A stepper motor pulls a laboratory lift down by a 1 mm wire rope, and its drum must wind 260 mm of that rope with two spare turns left on. Measured from the motor's face, the 8 mm shaft ends at 21 mm and has a flat 0.5 mm deep from 6 mm on, a fixed keeper with a 23 mm bore surrounds the drum from 5 to 21 mm, a slanting wall leaves 25.6 mm at a radius of 10 mm, and the rope leaves for a sheave at 14 mm. The rope ends in a nipple 3 mm across and 2.5 mm long, its pull is 92.5 N before friction, the motor gives 1,140 N mm, and 4,000 drums are needed a year.

Torque sets the winding radius. With the rope's middle at 7.5 mm, the pull asks 92.5 x 7.5 = 694 N mm, which leaves 446 N mm of the motor's torque for friction.

One turn takes 2 x pi x 7.5 = 47 mm of rope, so 260 mm makes 5.5 turns. With the two spare ones that is 7.5 turns, which advance 7.5 mm side by side and take one rope's width more, 8.5 mm in all. The groove is 8.5 mm wide, so a single layer just fits, with nothing to spare. If a thick rope's last turn climbs onto the others, its pull asks up to 92.5 x 8.5 = 786 N mm, still within the motor's torque.

The drum is turned from 6061-T6 bar, then milled and drilled. Its flanges are 22 mm across and run about 0.5 mm inside the keeper, too narrow a gap for the rope. The inner one is 7 mm thick and holds an M4 set screw that bears on the shaft's flat, with 7 mm of thread between rim and bore.

The outer flange is 1.5 mm thick and has a notch 1.5 mm wide. The rope drops in from the side, and the nipple cannot follow. It stays outside and clears the wall.

The model, in CadQuery:

```python
"""Drum. Its inner end is at z = 0, 4.5 mm from the motor's face, and +Z points away from the motor."""

import cadquery as cq

DRUM_R = 7.5
DRUM = [(4, 0), (10.5, 0), (11, 0.5), (11, 7), (DRUM_R - 0.5, 7), (DRUM_R - 0.5, 15.5), (11, 15.5), (11, 17), (4, 17)]

DRUM_SCREW, DRUM_NOTCH, DRUM_NOTCH_W = 3.5, 8.5, 1.5

drum = cq.Workplane("XZ").polyline(DRUM).close().revolve(360, (0, 0, 0), (0, 1, 0))

# the rope's end drops into a notch
notch = (
    cq.Workplane("XY", origin=(0, 0, DRUM[-1][1]))
    .center(DRUM_NOTCH + 2, 0)
    .slot2D(4 + DRUM_NOTCH_W, DRUM_NOTCH_W)
    .extrude(-2)
)

# M4 screw hole, open to the bore
screw_hole = cq.Workplane("XZ", origin=(0, 11, DRUM_SCREW)).circle(4 / 2).extrude(8.5)

result = drum.cut(notch).cut(screw_hole)
```
